A flared plastic tube is pushed over a fitting's nose, and this nut clamps it there. Positions run from the nose's tip towards the fitting.

1. The nose has a sealing cone at 60° to the axis, from 7.7 to 10.8 mm across. Seal on it through the tube's wall.
2. The fitting's 5/8-20 UN thread, 15.675 mm across, runs from 11.5 to 21.3 mm. A plain band of the same diameter follows to 24.5 mm, with a gate mark up to 0.8 mm high.
3. The tube is 9.525 mm outside with a 1.59 mm wall. Its flare is up to 14.2 mm across and ends by 9.5 mm.
4. Tightening is by gloved hand to 0.9 N·m, giving up to 520 N of thrust. Leave travel for retightening.
5. It may stand 12 mm beyond the tip.
6. It meets acid fumes and splashes, at up to 175 °C.

We need 30,000 a year.

Acid fumes at 175 °C call for PFA. An inside thread at this volume calls for injection moulding with an unscrewing core, so whatever forms the room behind the thread must leave through it.

The hole is 9.8 mm, an easy slide over the tube. It ends in a 60° seat 1.4 mm wide, which through the tube's wall reaches the cone's rim. The seat's inner edge is rounded by 0.5 mm to spare the tube. A groove round the seat cores out the thick corner.

The chamber is 14.35 mm at its narrowest, clear of the flare, yet its core passes the thread's 14.5 mm crests. With the tube clamped, 6.8 mm of full thread is engaged and 1.8 mm of travel remains. The mouth opens to 17.6 mm to pass the gate mark.

The end wall is 4.4 mm thick and carries 520 N at about 2.6 MPa in shear. Eight ribs, 1.1 mm high on a 23 mm barrel, serve the glove and stop the nut turning while the core unscrews.

CAD program (build123d, mm):

```python
"""Flare nut. The mouth lies on z = 0. The nut is widest where the ribs' ramps begin, and drafted both ways from there."""

from math import radians, tan
from build123d import *

INCH = 25.4
DRAFT_ANGLE = 0.5
DRAFT = tan(radians(DRAFT_ANGLE))
BLEND_R = 0.5
EDGE_R = 0.3
CONE_ANGLE = 60  # of sealing cone and seat, to the axis: blunt, so that the thrust runs along the nose's wall
CONE = tan(radians(CONE_ANGLE))
UN_D = 5 / 8 * INCH
UN_CHAMFER = 0.8
NUT_L = 27.5
NUT_D = 23
NUT_END_R = 3
RIM_CHAMFER = 0.6
RIBS = 8
RIB_D = 25.2
RIB_W = 4.2
RIB_L = 22.7
RIB_RAMP = 35  # degrees to the axis
HOLE_D = 9.8  # slides over 3/8 in tube
HOLE_LIP_R = 0.8
HOLE_L = 4.4
SEAT_D = HOLE_D + 2 * HOLE_L * DRAFT
SEAT_Z = NUT_L - HOLE_L
SEAT_W = 1.4  # radial: through the tube's wall the seat faces the cone out to its rim
CHAMBER_D = 14.35  # clears the thickest flare (14.2); its core passes the thread's crests (14.5)
THREAD_END = 14.5  # from the mouth
CHAMBER_Z = THREAD_END + UN_CHAMFER
MOUTH_D = 17.6  # clears the body's plain band and the gate's stub on it
MOUTH_L = 2.8


def corners(sketch, *points):
    """The sketch's vertices at these points."""
    return [sketch.vertices().sort_by_distance(point)[0] for point in points]


def nut_room():
    """The inside of the nut, from below: mouth, thread, flare chamber, relief, seat and tube hole."""
    mouth, un, chamber, seat = MOUTH_D / 2, UN_D / 2, CHAMBER_D / 2, SEAT_D / 2
    rim_r, rim_z = seat + SEAT_W, SEAT_Z - SEAT_W / CONE
    relief_z = rim_z + chamber - rim_r  # a 45 degree groove round the seat cores out the thick corner
    with BuildPart() as room:
        with BuildSketch(Plane.XZ) as half:
            Polygon((0, 0), (mouth + MOUTH_L * DRAFT, 0), (mouth, MOUTH_L - mouth + un), (un, MOUTH_L), (un, THREAD_END),
                    (chamber + (relief_z - CHAMBER_Z) * DRAFT, CHAMBER_Z), (chamber, relief_z), (rim_r, rim_z),
                    (seat, SEAT_Z), (HOLE_D / 2, NUT_L), (0, NUT_L), align=None)
            fillet(corners(half, (un, THREAD_END), (seat, SEAT_Z)), BLEND_R)
            fillet(corners(half, (chamber, relief_z), (rim_r, rim_z)), EDGE_R)
        revolve(axis=Axis.Z)
    return room.part


def grip_rib():
    """One rib with soft edges, on the +y side, from the mouth to a ramp behind the nut's rounded end."""
    top, ramp = RIB_D / 2, tan(radians(RIB_RAMP))
    with BuildPart() as rib:
        for z in (0, RIB_L, NUT_L):
            fall = abs(z - RIB_L) * DRAFT
            with BuildSketch(Plane.XY.offset(z)) as outline:
                with Locations((0, NUT_D / 2)):
                    Rectangle(RIB_W - 2 * fall, RIB_W)
                Circle(top - fall, mode=Mode.INTERSECT)
                fillet(outline.vertices().group_by(Axis.Y)[-1], EDGE_R)
        loft(ruled=True)
        with BuildSketch(Plane.XZ):
            Polygon((0, 0), (top + RIB_L * ramp, 0), (0, RIB_L + top / ramp), align=None)
        revolve(axis=Axis.Z, mode=Mode.INTERSECT)
    return rib.part


barrel, fall, rib = NUT_D / 2, RIB_L * DRAFT, grip_rib()
end = (barrel - (NUT_L - RIB_L) * DRAFT, NUT_L)
with BuildPart() as nut:
    with PolarLocations(0, RIBS):
        add(rib)

    # Barrel
    with BuildSketch(Plane.XZ) as half:
        Polygon((0, 0), (barrel - fall - RIM_CHAMFER, 0), (barrel - fall, RIM_CHAMFER), (barrel, RIB_L), end,
                (0, NUT_L), align=None)
        fillet(corners(half, end), NUT_END_R)
    revolve(axis=Axis.Z)

    add(nut_room(), mode=Mode.SUBTRACT)
    fillet(nut.faces().sort_by(Axis.Z)[-1].inner_wires().edges(), HOLE_LIP_R)

result = nut.part
```
